- The side wall of a cover over the encoder and stow lock at the end of a tilt axis. Datum: the axis on the end plate's face; y up, z outward.
- Plate rim to fit over, 14 mm high: a half circle of 138.7 mm radius on top, straight sides down to y = -135, bevels to (±106, -159) and a flat bottom.
- Rim taps, M3 at z = 8: on the sides at y = -6 and -97, and at 45° and 135° on the arc.
- A flat lid is welded to the outer end.
- Parts inside stand up to 45 mm off the plate.
- A lock plunger on the +x side, axis at y = 0, z = 32, has a 19 mm collar that crosses the wall. The cover must come off over it.
- No load but handling. 30 a year.

At 30 a year a drawn cover would need tooling that never pays. A strip of 2 mm DC01 is laser cut with all its openings, rolled and bent to the outline, and welded at its joint. The lid follows, then paint.

The wall runs 0.3 mm outside the rim, so the rim locates the cover. It is 55 mm deep, which leaves 10 mm between the parts inside and the lid.

The plunger gets a 22 mm slot, open at the plate's edge and ending round at z = 43. The cover pulls straight off past the 19 mm collar with the plunger left in place. The slot takes the spot of the upper screw on that side, so five M3 screws hold the cover through 3.8 mm holes.

The part in build123d (millimetres):

```python
"""Right cover band. z = 0 is the back of the end plate, 10 mm behind the face that the brief measures from."""

import math
from typing import NamedTuple
from build123d import *

HEAD_R, HEAD_DROP, NECK_HALF, HEAD_LOW = 150, 141, 110, 170
PLATE_T = 10
COVER_STEP = 9
COVER_T = 2
COVER_DEEP = 55
COVER_SCREW_Z, COVER_SCREW_YS, COVER_SCREW_ANGLE = 8, (-6, -97), 45
STOW_Z = 42
PLUNGER_SLOT_W = 22
DOWN = (Align.CENTER, Align.CENTER, Align.MAX)
SIDES = (1, -1)
COARSE = {3: 0.5, 4: 0.7, 5: 0.8, 6: 1, 8: 1.25, 12: 1.75, 16: 2}
CORE = {(8, 1.25): 6.8, (12, 1.75): 10.2}


class Holes(NamedTuple):
    """Like holes: their mouths, the way in, and "drill", "ream", "tap" or "slot". through: the thickness, if they break through. sink: a counterbore's diameter and depth. edge: the chamfer at the mouth."""
    name: str
    at: list
    way: tuple
    kind: str
    d: float
    depth: float
    through: float = 0
    sink: tuple = (0, 0)
    fine: float = 0
    edge: float = 0
    mouth = property(lambda h: h.sink[0] or h.d)
    pitch = property(lambda h: h.fine or COARSE[h.d])
    core = property(lambda h: CORE.get((h.d, h.pitch), h.d - h.pitch))
    drilled = property(lambda h: h.through or h.depth + (3 * h.pitch if h.kind == "tap" else 0))

    def seats(self):
        """Where the screws of these holes bear."""
        return [Plane(Vector(p) + Vector(self.way) * self.sink[1], z_dir=-Vector(self.way)).location for p in self.at]


def drill(*groups):
    """Cuts groups of holes into the part that is being built."""
    for holes in groups:
        steps = [(holes.d, holes.depth), holes.sink] + ([(holes.core, holes.drilled)] if holes.kind == "tap" and holes.drilled > holes.depth else [])
        with Locations(*[Plane(p, z_dir=-Vector(holes.way)) for p in holes.at]):
            for d, depth in steps:
                if d:
                    Cylinder(d / 2, depth, align=DOWN, mode=Mode.SUBTRACT)
            if holes.edge:
                Cone(holes.mouth / 2 - holes.edge, holes.mouth / 2 + holes.edge, 2 * holes.edge, align=DOWN, mode=Mode.SUBTRACT)


def polar(r, angle):
    return r * math.cos(math.radians(angle)), r * math.sin(math.radians(angle))


def head_outline(inset=0.0, corner=4.0):
    """A housing's head: a round top, straight sides and bevelled lower corners."""
    bevel = math.atan2(HEAD_LOW - HEAD_DROP, HEAD_R - NECK_HALF)
    r, low = HEAD_R - inset, HEAD_LOW - inset
    drop, half = HEAD_DROP - inset * math.tan(math.pi / 4 - bevel / 2), NECK_HALF - inset * math.tan(bevel / 2)
    with BuildSketch() as outline:
        with BuildLine():
            Polyline((-r, 0), (-r, -drop), (-half, -low), (half, -low), (r, -drop), (r, 0))
            ThreePointArc((r, 0), (0, r), (-r, 0))
        make_face()
        if corner:
            fillet(outline.vertices().filter_by(lambda v: v.Y < -1), corner)
    return outline.sketch


COVER_R = HEAD_R - COVER_STEP
COVER_SCREWS = [((s * COVER_R, y), (-s, 0, 0)) for s in SIDES for y in COVER_SCREW_YS] + [(polar(COVER_R, a), (*polar(-1, a), 0)) for a in (COVER_SCREW_ANGLE, 180 - COVER_SCREW_ANGLE)]
COVER_HOLES = [Holes("cover screw", [(*p, PLATE_T + COVER_SCREW_Z)], way, "drill", 3.8, 2 * COVER_T) for p, way in COVER_SCREWS]
RIGHT_COVER_HOLES = COVER_HOLES[1:]  # the plunger's slot takes the place of the first


def plunger_slot():  # open to the edge, so that the right cover comes off over the stow plunger
    with BuildSketch() as slot:
        SlotCenterToCenter(2 * (STOW_Z - PLATE_T), PLUNGER_SLOT_W, rotation=90)
    return slot.sketch


holes = RIGHT_COVER_HOLES
slot = plunger_slot()

with BuildPart() as band:
    with BuildSketch(Plane.XY.offset(PLATE_T)):
        add(head_outline(COVER_STEP, 2 * COVER_T))
        add(head_outline(COVER_STEP + COVER_T, COVER_T), mode=Mode.SUBTRACT)
    extrude(amount=COVER_DEEP)
    if slot:
        extrude(Plane((COVER_R, 0, PLATE_T), (0, 1, 0), (1, 0, 0)) * slot, amount=-2 * COVER_T, mode=Mode.SUBTRACT)
    drill(*holes)

result = band.part
```
